Water enters a turning hose drum through this part, which turns with the shaft round a fixed stem. Distances run outward from the near bearing's outer face.

- Shaft: ends at −0.2, M16 x 1.5 female, 21 mm deep. A copper ring, 16 x 20 x 1.5, lies in a seat at −1.2.
- Bearing: keep its inner ring (25 to 28.8 mm) on the shaft; don't touch the outer ring, which starts at 29.3 mm.
- Frame: a plate from 0 to 3 with a 34 mm hole. Screw heads outside it begin at radius 19.
- Stem: 11.96 mm, ground, from 3 outward, with a circlip 18.1 mm across from 18 to 19. Seal it.
- Thrust bearing: 21 mm across, from 19 outward. Its inner side stands still with the stem; don't touch it.
- Cap nut: M24 x 1, stopping on a face at 10. It pulls outward with 1.7 kN at proof pressure.

Water: 100 bar, 150 bar proof, 90 °C, at least 8 mm bore. 3,000 a year.

The stem runs directly in this part, so I choose brass C360. It is turned from 27 mm hexagon bar and nickel plated with the fits masked.

A 12 mm bore guides the stem. Its groove, 15.3 mm across and 4 mm long, takes a 2 mm O-ring squeezed by about 16%. A 1.3 mm back-up ring on the outer side stops the pressure from pushing the O-ring into the gap.

The M16 end presses on the copper ring with a 26.5 mm collar. The collar laps the bearing's inner ring by 0.75 mm a side and stays clear of the outer one. The hexagon starts outside the frame plate, where a spanner reaches it.

The outer end has the M24 thread and a shallow 19.5 mm recess for the circlip. The wall under pressure is thinnest at the M16 root: 2.95 mm round an 8 mm bore, or 15 × (6.95² + 4²)/(6.95² − 4²) = 30 MPa at proof pressure. The groove is stressed more, with 3.65 mm left under the M24 thread's relief: 15 × (11.3² + 7.65²)/(11.3² − 7.65²) = 40 MPa. C360 bar of this size yields at about 140 MPa, so both hold.

The part in CadQuery (millimetres):

```python
"""Swivel body. It screws into the shaft onto a copper ring, with thread lock, and keeps the near bearing on.

z runs outward from the drum's middle plane; the near bearing's outer face, the brief's zero, is at z = 107.
"""

import math
import cadquery as cq

PLATE = 3
WEB = 107  # inner face of the frame plate
PORT = 16
PORT_PITCH = 1.5
RING_T = 1.5
RING_SEAT_L = 1
SHAFT_END = WEB - 0.2
SWIVEL_AF = 27
NUT_FROM = 117
NUT_THREAD = 24
NUT_PITCH = 1
STEM_D = 12
STEM_BORE = 8
STEM_FROM = 110
GLAND_D = 15.3
GLAND_FROM = 115
GLAND_L = 4
THRUST_FROM = 126


def turned(outline):
    """A round body from a closed list of (diameter, z)."""
    return cq.Workplane("XZ").polyline([(d / 2, z) for d, z in outline]).close().revolve(360, (0, 0, 0), (0, 1, 0))


RING_SEAT = SHAFT_END - RING_SEAT_L


def male(d, pitch, tip, shoulder):
    """A male thread from its chamfered tip to the relief at its shoulder."""
    way, root = math.copysign(1, shoulder - tip), round(d - 1.4 * pitch, 1)
    return [(root, tip), (d, tip + way * (d - root) / 2), (d, shoulder - way * 2.5), (root, shoulder - way * 2.5), (root, shoulder)]


BODY_TIP, BODY_COLLAR, BODY_END, HEX_FROM = WEB - 19, RING_SEAT + RING_T, THRUST_FROM - 0.3, WEB + PLATE
SWIVEL_BODY = [*male(PORT, PORT_PITCH, BODY_TIP, BODY_COLLAR), (SWIVEL_AF - 0.5, BODY_COLLAR), (SWIVEL_AF - 0.5, HEX_FROM), (SWIVEL_AF + 5, HEX_FROM + 1.5),
               (SWIVEL_AF + 5, NUT_FROM - 1.5), (SWIVEL_AF - 0.5, NUT_FROM), *male(NUT_THREAD, NUT_PITCH, BODY_END, NUT_FROM)[::-1]]
SWIVEL_BORE = [(19.5, BODY_END), (19.5, BODY_END - 1.4), (STEM_D + 1, BODY_END - 1.4), (STEM_D, BODY_END - 2.4), (STEM_D, STEM_FROM - 1), (STEM_BORE, STEM_FROM - 1), (STEM_BORE, BODY_TIP)]

# for the O-ring and its back-up ring
gland = cq.Workplane("XY", origin=(0, 0, GLAND_FROM)).circle(GLAND_D / 2).extrude(GLAND_L)

result = (
    cq.Workplane("XY", origin=(0, 0, BODY_TIP))
    .polygon(6, SWIVEL_AF / math.cos(math.pi / 6))
    .extrude(BODY_END - BODY_TIP)
    .intersect(turned(SWIVEL_BODY + SWIVEL_BORE))
    .cut(gland)
)
```
